Both fine-focus knobs of a microscope sit on one thin shaft that runs through the hollow coarse shaft (5 mm bore) and turns a small gear; 2 µm of focus is 3.6° of knob, and turning takes up to 14 N mm. From the stand's middle, it runs in 3.05 mm bores at 52.8 to 63.3 mm on the near side and 57.2 to 59.2 mm on the far side, carries a free-running gear bored 3.06 mm at 63.4 to 68.3 near, and has the driving gear, bored 2.97 mm, pressed on at 68.4 to 70.9 near. The knobs' hubs, bored 3.05 mm, lie at 80.9 to 87.4 on both sides, each with an M3 set screw at 83.9; 3,000 shafts a year.

All the bores suit a plain 3 mm shaft, so it is bar of that size, cut to length and chamfered on the lathe. Stainless steel needs no plating, which would change the fit in the bearings and under the pressed gear.

Its 174.2 mm length ends 0.3 mm inside each hub's outer face. The 0.3 mm chamfers lead it through the bearings and into the pressed gear.

At each end a flat, 4 mm long and 0.4 mm deep, lies under the set screw. The screw then can't slip round, and the burr it raises stays below the 3 mm surface, so a hub still slides off.

Thin as it is, the shaft is stiff enough for the far knob. Over the 153 mm to the gear it twists by 14 x 153 / (77,000 x 7.95) = 0.0035 rad, or 0.2°, against the 3.6° that makes 2 µm.

CAD program (CadQuery, mm):

```python
"""Fine shaft."""

import cadquery as cq

FINE_D = 3
RING_AT = 47.5
TENSION_T = 4
TAB_T = 1
KNOB_L = 22
KNOB_WALL = 2
FINE_KNOB_L = 15
WAVES = {"Tension spring": (28, 20.3, 0.3, 0.9), "Hinge spring": (34.6, 29, 0.4, 1.7)}  # outside, bore, sheet, free height
SQUEEZE = 0.2  # they sit so much under it, and push with 49 and 66 N
HUB_AT = RING_AT + TENSION_T + TAB_T + WAVES["Tension spring"][3] - SQUEEZE
KNOB_AT = HUB_AT - 1
FINE_KNOB_AT = KNOB_AT + KNOB_L + 0.2
FINE_HUB_L = 6.5
FINE_FLAT = (4, 1.1)
FINE_HUB_AT = FINE_KNOB_AT + FINE_KNOB_L - KNOB_WALL - FINE_HUB_L
FINE_SCREW_AT, FINE_END = FINE_HUB_AT + FINE_HUB_L / 2 - 0.25, FINE_HUB_AT + FINE_HUB_L - 0.3

flats = (
    cq.Workplane("XY")
    .pushPoints([(FINE_FLAT[1] + 1, 0, side * FINE_SCREW_AT) for side in (-1, 1)])
    .box(2, FINE_D, FINE_FLAT[0])
)

shaft = (
    cq.Workplane("XY")
    .cylinder(2 * FINE_END, FINE_D / 2)
    .faces("|Z")
    .edges()
    .chamfer(0.3)
    .cut(flats)
)

result = shaft
```
